A toy drone's arm swings on an upright post and must click into place at both ends of its swing. This piece sits in the arm and does the clicking. Distances run from the post's axis.

1. The post is 7.8 mm thick, with upright V-grooves of 100° whose bottoms lie at 3.1 mm. Its top is chamfered to 7.15 mm.
2. A spring, 3 mm across, pushes the piece at the post from 6.3 mm out with 10 N. It allows 0.6 mm of travel back.
3. The arm's pocket is 4.6 mm wide and 3.3 high. Toward the post, two lips from 4.15 to 5.1 mm leave a gap of 2.4 mm.
4. The arm is lowered over the post with this piece and its spring already in it. They must not fall out before, and must give way without a tool.
5. 400,000 a year, running dry.

Acetal slides on the post without oil, and the shape moulds with no slides.

The nose is a half-round of 1.1 mm radius. In a 100° groove it touches both flanks, so it has no play there. Its centre then lies at 4.55 mm. On the plain post it is pushed back about 0.46 mm, within the spring's 0.6.

Behind the nose, a flange 4.4 mm wide and 0.9 mm thick carries the spring. It is too wide for the gap between the lips, so it keeps the piece in the arm before assembly. With the nose in a groove, the flange stands 0.3 mm clear of the lips, and the full 10 N reach the post.

Under the nose a steep ramp cuts back 0.6 mm. Resting on the lips, its lower edge lies 3.75 mm from the axis, outside the post's chamfered top at 3.57 mm. As the arm comes down, the post therefore pushes the piece back by itself.

The model, in CadQuery:

```python
"""Detent plunger. Its nose drops into the post's grooves. Off the post its flange rests on the arm's lips, and the ramp under its nose lets the post push it back.
The origin is the nose's centre at half height, 4.55 mm from the post's axis when the nose is in a groove; +x points away from the post, +z up."""

import math
import cadquery as cq

SPRING_D = 3
NOSE_R = 1.1
NOSE_REACH = 4.55
NOSE_RAMP = 0.6
FLANGE = (5.4, 6.3)
FLANGE_W = 4.4


near, far = [r - NOSE_REACH for r in FLANGE]
plunger = (
    cq.Workplane("XY")
    .moveTo(0, NOSE_R)
    .threePointArc((-NOSE_R, 0), (0, -NOSE_R))
    .lineTo(near, -NOSE_R)
    .lineTo(near, -FLANGE_W / 2)
    .lineTo(far, -FLANGE_W / 2)
    .lineTo(far, FLANGE_W / 2)
    .lineTo(near, FLANGE_W / 2)
    .lineTo(near, NOSE_R)
    .close()
    .extrude(SPRING_D / 2, both=True)
)

ramp_x = NOSE_RAMP - NOSE_R
ramp_end = ramp_x - SPRING_D * math.tan(math.radians(35))
ramp = (
    cq.Workplane("XZ")
    .polyline([(ramp_x, -SPRING_D / 2), (ramp_end, SPRING_D / 2), (ramp_end, -SPRING_D / 2)])
    .close()
    .extrude(FLANGE_W / 2, both=True)
)

result = plunger.cut(ramp)
```
